Sixty times a year we need the piece that joins a control box to the top of its post on an outdoor robot. Take the middle of the box's four M6 studs as datum: they point down on a pattern 90 mm across and 170 mm fore and aft. The post is a 60 mm square tube, 54 mm inside, centred 50 mm ahead of the datum. A cable seal 47 mm across hangs from the box floor on the post's centre line. The box is 306 mm wide and 240 mm long, and its rear wall stands 115 mm behind the datum, where a leaning hand may press down with 300 N.

The post stands well forward of the box's middle, so this piece is a cantilever towards the rear. A flat laser-cut plate of 5 mm S235 is enough, and it needs no folding.

At 116 × 216 mm it surrounds all four studs and supports the box floor almost to its front and rear walls. The worst bending is at the post's back face, 135 mm ahead of the hand: 300 × 135 = 40.5 N·m. The post holds only the middle 60 mm of the plate's width there, so only that is counted: 60 × 5² / 6 = 250 mm³, or 162 MPa, against the 235 MPa at which S235 yields.

The lead opening is 52 mm. That clears the seal by 2.5 mm all round and stays inside the tube's 54 mm, so the plate covers the whole end of the tube wall for welding. The stud holes are 7 mm, half a millimetre of play a side. The corners are rounded to 12 mm.

The part in FreeCAD (millimetres):

```python
"""Post plate."""

import FreeCAD as App
import Part
from FreeCAD import Vector

PLATE = 5
CORNER = 3
FRONT_Y = -83
POST = 60
POST_Y = FRONT_Y + POST / 2
POST_PLATE, POST_PLATE_Y, STUD_PITCH, HARNESS_D = (116, 216), -3, (90, 170), 42  # the plate bears the box nearly from wall to wall
BOX_STUD, BOX_STUDS = 6, [(x * STUD_PITCH[0] / 2, y * STUD_PITCH[1] / 2) for x in (-1, 1) for y in (-1, 1)]

plate = Part.makeBox(*POST_PLATE, PLATE, Vector(-POST_PLATE[0] / 2, -POST_PLATE[1] / 2, 0))
plate = plate.makeFillet(4 * CORNER, [e for e in plate.Edges if e.BoundBox.ZLength > PLATE / 2])

holes = [Part.makeCylinder(HARNESS_D / 2 + PLATE, PLATE + 2, Vector(0, POST_Y - POST_PLATE_Y, -1))]
holes += [Part.makeCylinder(BOX_STUD / 2 + 0.5, PLATE + 2, Vector(x, y, -1)) for x, y in BOX_STUDS]

result = plate.cut(holes)
Part.show(result)
```
